On the hump of a toy vehicle's body a round hole of 11.2 mm, through a 2 mm wall, has to be closed by a small cover that looks like a stepped hatch. The hole is centred on a flat face 17 mm across, which is the datum, and the space below it is free. A child may lean on the cover with 133 N but should find nothing to pull it off by; it lives indoors, and 100,000 are needed a year.

The lean goes straight into the flat face, so the cap has a wide brim: 16.5 mm across, just inside the edge of the seat. It bears on π/4 × (16.5² - 11.2²) = 115 mm², and 133 N gives only 1.2 MPa.

Above the brim a second step, 12.5 mm across, brings the height to 3 mm. The sides taper by 5° and the outer edges are rounded, so fingers slip off. A spigot 11 mm across and 3 mm long centres the cap and takes the glue; its tip is chamfered to find the hole.

The piece is moulded in ABS, parted under the brim. A hollow from below leaves a 1.1 mm spigot wall and a 1.5 mm top, so there is no thick core to sink and mark the visible face.

The part in CadQuery (millimetres):

```python
"""Rear cap."""

import math
import cadquery as cq

RIB = 1.1
DRAFT = 1.0
CORE_DRAFT = 0.5
LEAD_IN, CORNER_R, SPIGOT_L = 0.3, 0.6, 3
CAP_D, CAP_H, CAP_TOP_D, CAP_TOP_H, CAP_SPIGOT_D = 16.5, 1.5, 12.5, 1.5, 11


def slope(degrees):
    return math.tan(math.radians(degrees))


def peg(d, z0, z1, draft=CORE_DRAFT):
    """A round pin that is d across at z0 and narrows toward z1; a negative draft widens it."""
    end_r = d / 2 - abs(z1 - z0) * slope(draft)
    return (
        cq.Workplane("XZ")
        .polyline([(0, z0), (d / 2, z0), (end_r, z1), (0, z1)])
        .close()
        .revolve(360, (0, 0), (0, 1))
    )


def coring(d, z0, z1, draft=DRAFT):
    """A blind hollow from its mouth at z0 to its floor at z1, with a rounded corner."""
    return peg(d, z0, z1, draft).edges(">Z").fillet(CORNER_R)


cap = peg(CAP_D, 0, CAP_H, 5).union(peg(CAP_TOP_D, CAP_H, CAP_H + CAP_TOP_H, 5))
cap = (
    cap.edges("%CIRCLE")
    .filter(lambda e: e.Center().z > 1 and abs(e.radius() - CAP_TOP_D / 2) > 0.01)
    .fillet(0.7)
)
# Spigot and coring
cap = cap.union(peg(CAP_SPIGOT_D, 0, -SPIGOT_L))
cap = cap.edges("<Z").chamfer(LEAD_IN)
cap = cap.cut(coring(CAP_SPIGOT_D - 2 * RIB, -SPIGOT_L, CAP_H))

result = cap
```
